The drive of our benchtop orbital shaker needs a bearing frame. Origin: the drive's centre, on the frame's underside; x right, y back, in mm.

Three upright cranks turn at (63,0), (-22,78) and (-22,-78), each in two 6201 bearings (12 x 32 x 10) stacked from z=26 to 46. Their end screws and 18 mm washers reach down to z=18; their 38 mm collars start at z=52. Seats must lie within 0.03 mm or the cranks bind.

The motor, 63 across and 81 over brush caps along y, hangs through the frame at (-76,0). Its flange rests at z=74 on M6 screws, radius 49, at 0, 120 and 240 degrees.

From below come M6 screws at (56,±50), (-68,±96) and guard screws M4 at (-82,64), (-82,-72).

One crank may take 22 kg x 6.5 m/s² = 143 N sideways at z=113, and some upward pull. Weight down here helps against tipping. We build 1,000 a year.

Three bearing towers and three motor posts must stand in exact places on one base, and weight is welcome. That points to a single sand casting in iron, with all bearing seats bored in one set-up.

The base is 12 mm thick. The towers are 48 mm across at the top and end at 50 mm, 2 mm below the crank collars. A cored pocket under each makes room for the end screw and keeps the wall near 8 mm. At the tower's root, 101 mm below the side load, bending is 143 x 101 / 9,800 mm³ = 1.5 MPa.

The load runs round the outer rings, so they are pressed into 31.98 mm seats. A 4 mm ledge below them carries the weight, and a circlip groove above them takes the upward pull.

The motor posts taper from about 19 to 15 mm with 2 degrees of draft. Between them a 70 mm hole with a 90 x 18 mm slot passes the motor and its brush caps.

CAD program (FreeCAD, mm):

```python
"""Frame."""

import math

import FreeCAD as App
import Part
from FreeCAD import Vector


def polar(r, angle, x=0, y=0):
    return x + r * math.cos(math.radians(angle)), y + r * math.sin(math.radians(angle))


FLOOR_Z = 22
CHASSIS_T = 2
FLOOR_TOP = FLOOR_Z + CHASSIS_T
GUARD_X = -82
GUARD_Y = 4
GUARD_L = 122
GUARD_LIP = 14
GUARD_SCREW = (GUARD_L + GUARD_LIP) / 2
DRIVE_Y = 8
CRANKS = [(63, 0), (-22, 78), (-22, -78)]  # the first is driven
BELT_C = 139
MOTOR_AT = (CRANKS[0][0] - BELT_C, 0)
MOTOR_Z = 98
MOTOR_BOLT_R = 49
MOTOR_HOLE_D, BRUSH_SLOT_L, BRUSH_SLOT_W = 70, 90, 18
MOTOR_POSTS = [polar(MOTOR_BOLT_R, a, *MOTOR_AT) for a in (0, 120, 240)]
BEARING_D = 32
BEARING_W = 10
SEAT_D = BEARING_D - 0.02  # N7: the load runs round the outer rings
LEDGE_D, LEDGE_T, SEAT_RIM, BORE_GROOVE_D, BORE_GROOVE_W = 27, 4, 4, 33.7, 1.3  # DIN 472 32 x 1.2
LOWER_Z = 50
DRAFT = 2
CAST_R = 3
MOTOR_POST_D = 15
FRAME_OUTLINE = [(96, 40), (4, 112), (-76, 112), (-122, 76)]  # one half
FRAME_T, TOWER_D, POCKET_D = 12, 48, 36
TOWER_H = LOWER_Z + 2 * BEARING_W + SEAT_RIM - FLOOR_TOP
FRAME_SCREWS = [(x, side * y) for x, y in ((56, 50), (-68, 96)) for side in (-1, 1)]
GUARD_SCREWS = [(GUARD_X, GUARD_Y - DRIVE_Y + side * GUARD_SCREW) for side in (-1, 1)]
TAP_DEEP, DRILL_DEEP = 12, 16


def turned(*points):
    """A solid of revolution about z from its (radius, z) outline."""
    outline = [Vector(r, 0, z) for r, z in points]
    face = Part.Face(Part.makePolygon(outline + outline[:1]))
    return face.revolve(Vector(0, 0, 0), Vector(0, 0, 1), 360)


def line(a, b):
    return Part.LineSegment(a, b).toShape()


def arc(a, b, c):
    return Part.Arc(a, b, c).toShape()


def rounded(points, radius, grow, z):
    """A counterclockwise polygon with rounded corners, grown outwards, at height z."""
    corners = []
    for i, p in enumerate(points):
        p = Vector(p[0], p[1], 0)
        before = Vector(*points[i - 1], 0) - p
        after = Vector(*points[(i + 1) % len(points)], 0) - p
        before.normalize()
        after.normalize()
        inward = before + after
        inward.normalize()
        centre = p + inward * (radius / inward.cross(after).Length) + Vector(0, 0, z)
        r = radius + grow
        corners.append((centre + Vector(-before.y, before.x, 0) * r,
                        centre - inward * r,
                        centre + Vector(after.y, -after.x, 0) * r))
    edges = []
    for i, corner in enumerate(corners):
        edges.append(arc(*corner))
        edges.append(line(corner[2], corners[(i + 1) % len(corners)][0]))
    return Part.Wire(edges)


def motor_hole(grow, z):
    """Passes the motor and its two brush caps."""
    r = MOTOR_HOLE_D / 2 + grow
    w = BRUSH_SLOT_W / 2 + grow
    end = (BRUSH_SLOT_L - BRUSH_SLOT_W) / 2
    y = math.sqrt(r**2 - w**2)

    def at(px, py):
        return Vector(MOTOR_AT[0] + px, MOTOR_AT[1] + py, z)

    return Part.Wire([
        line(at(w, y), at(w, end)),
        arc(at(w, end), at(0, end + w), at(-w, end)),
        line(at(-w, end), at(-w, y)),
        arc(at(-w, y), at(-r, 0), at(-w, -y)),
        line(at(-w, -y), at(-w, -end)),
        arc(at(-w, -end), at(0, -end - w), at(w, -end)),
        line(at(w, -end), at(w, -y)),
        arc(at(w, -y), at(r, 0), at(w, y)),
    ])


def casting(half, thickness, boss_d, boss_h, posts, post_d, post_h):
    """A drafted plate with three bearing bosses and some posts."""
    lean = math.tan(math.radians(DRAFT))
    outline = half + [(x, -y) for x, y in reversed(half)]
    plate = Part.makeLoft([rounded(outline, 15, thickness * lean, 0),
                           rounded(outline, 15, 0, thickness)], True, True)
    cones = []
    for places, d, h in ((CRANKS, boss_d, boss_h), (posts, post_d, post_h)):
        for x, y in places:
            cones.append(Part.makeCone(d / 2 + (h - thickness) * lean, d / 2, h - thickness, Vector(x, y, thickness)))
    cast = plate.multiFuse(cones).removeSplitter()
    feet = [e for e in cast.Edges
            if e.isClosed() and abs(e.BoundBox.ZMin - thickness) < 0.01 and abs(e.BoundBox.ZMax - thickness) < 0.01]
    return cast.makeFillet(CAST_R, feet)


def seat(bearings):
    """Room for a stack of bearings on their ledge at z = 0, with the groove of their circlip."""
    top = bearings * BEARING_W
    return turned((0, -LEDGE_T), (LEDGE_D / 2, -LEDGE_T), (LEDGE_D / 2, 0), (SEAT_D / 2, 0), (SEAT_D / 2, top), (BORE_GROOVE_D / 2, top),
                  (BORE_GROOVE_D / 2, top + BORE_GROOVE_W), (SEAT_D / 2, top + BORE_GROOVE_W), (SEAT_D / 2, top + SEAT_RIM - 0.5),
                  (BEARING_D / 2 + 0.5, top + SEAT_RIM), (0, top + SEAT_RIM))


def frame_casting():
    frame = casting(FRAME_OUTLINE, FRAME_T, TOWER_D, TOWER_H, MOTOR_POSTS, MOTOR_POST_D, MOTOR_Z - FLOOR_TOP)
    height = FRAME_T + 1
    grow = height * math.tan(math.radians(DRAFT / 2))
    opening = Part.makeLoft([motor_hole(0, 0), motor_hole(grow, height)], True, True)
    return frame.cut(opening)


def pocket():
    """The cored room under a tower, for the eccentric's end screw."""
    room = Part.makeCone(POCKET_D / 2, POCKET_D / 2 - 1, LOWER_Z - LEDGE_T - FLOOR_TOP)
    top = max(room.Edges, key=lambda e: e.CenterOfMass.z)
    return room.makeFillet(CAST_R, [top])


frame = frame_casting()
for x, y in CRANKS:
    frame = frame.cut(pocket().translated(Vector(x, y, 0)))
    frame = frame.cut(seat(2).translated(Vector(x, y, LOWER_Z - FLOOR_TOP)))
for places, d in ((FRAME_SCREWS, 6), (GUARD_SCREWS, 4)):
    for x, y in places:
        frame = frame.cut(Part.makeCylinder(d / 2, FRAME_T + 2, Vector(x, y, -1)))
for x, y in MOTOR_POSTS:
    top = Vector(x, y, MOTOR_Z - FLOOR_TOP)
    frame = frame.cut(Part.makeCylinder(6 / 2, TAP_DEEP + 2, top, Vector(0, 0, -1)))
    frame = frame.cut(Part.makeCylinder(5 / 2, DRILL_DEEP + 2, top, Vector(0, 0, -1)))

result = frame
Part.show(result)
```
